If a welding robot's control fails, a moving link runs into a rubber-like sleeve on a fixed post. This part is the post inside that sleeve. Heights are from the casting's machined seat.
- Sits in a reamed socket, 20 mm wide and 30 deep, in iron or aluminium. The socket's 19.5 mm drill goes up to 1 mm deeper, and its point deeper still.
- Carries a polyurethane sleeve: bore 20, outside 32, height 22. An M12 × 20 cap screw with a 2.5 mm washer keeps the sleeve on and must not squeeze it.
- Worst blow: 33 kN sideways, from any direction, acting 15 mm above the seat. The post must not bend at that load.
- A harder crash may spoil it. It is then replaced on site, with access from the sleeve's end only.
- Indoors, with welding dust.
- 1,600 a year.

The blow bends the post at the socket's mouth: 33,000 × 15 = 495,000 N·mm. The sleeve and socket fix the diameter at 20 mm, so only the steel is free.

The M12 hole reaches just past the mouth, where its drill leaves a 10.3 mm bore and a section modulus of 735 mm³. That gives 673 MPa. Plain C45 would yield, so the pin is 42CrMo4, turned, then hardened and tempered to a yield point above 750 MPa.

It is ground to 20.04 mm for a press fit and driven in with a cap, bored 22.5 mm deep, that stops on the seat. Without the cap its tapered end could sink 0.9 mm into the drilled hole below; it would then stand only 21.6 mm out, and the washer would squeeze the sleeve. A slim taper, 0.7 by 1.5 mm, starts it straight.

It stands 22.5 mm out, half a millimetre more than the sleeve, so the washer clamps on steel and the sleeve stays free. The thread is 21 mm deep. It takes the sleeve's screw, and after a crash it takes a puller. Blackening is enough indoors.

The model, in CadQuery:

```python
"""Stop pin. Hardened, and pressed in until it stands 22.5 above the seat, which is z = 0; its thread draws it out after a crash."""

import math
import cadquery as cq

DRILL_POINT = 0.3  # height of a 118 degree point, in diameters
LEAD = 0.5  # lead-in chamfer

STOP_D, STOP_HEIGHT, STOP_DEPTH, STOP_PRESS = 20, 22.5, 30, 0.04  # the pin in each buffer: above its seat, and in the casting
STOP_R = (STOP_D + STOP_PRESS) / 2

# M12x20 cap screw on an ISO 7089 washer
size, pitch, length, grip = 12, 1.75, 20, 2.5
depth = math.ceil(length - grip + 1.5 * pitch)
pilot_d = round(size - pitch + 0.01, 1)
pilot_depth = depth + 2 * pitch

pin = (
    cq.Workplane("XZ")
    .polyline([
        (0, -STOP_DEPTH),
        (STOP_R - 0.7, -STOP_DEPTH),
        (STOP_R, 1.5 - STOP_DEPTH),
        (STOP_R, STOP_HEIGHT - LEAD),
        (STOP_R - LEAD, STOP_HEIGHT),
        (0, STOP_HEIGHT),
    ])
    .close()
    .revolve(360, (0, 0), (0, 1))
)

# Tapped hole, with its drill's full depth and point
thread = (
    cq.Workplane("XZ", origin=(0, 0, STOP_HEIGHT))
    .polyline([
        (0, 0),
        (size / 2, 0),
        (size / 2, -depth),
        (pilot_d / 2, -depth),
        (pilot_d / 2, -pilot_depth),
        (0, -pilot_depth - DRILL_POINT * pilot_d),
    ])
    .close()
    .revolve(360, (0, 0), (0, 1))
)

result = pin.cut(thread)
```
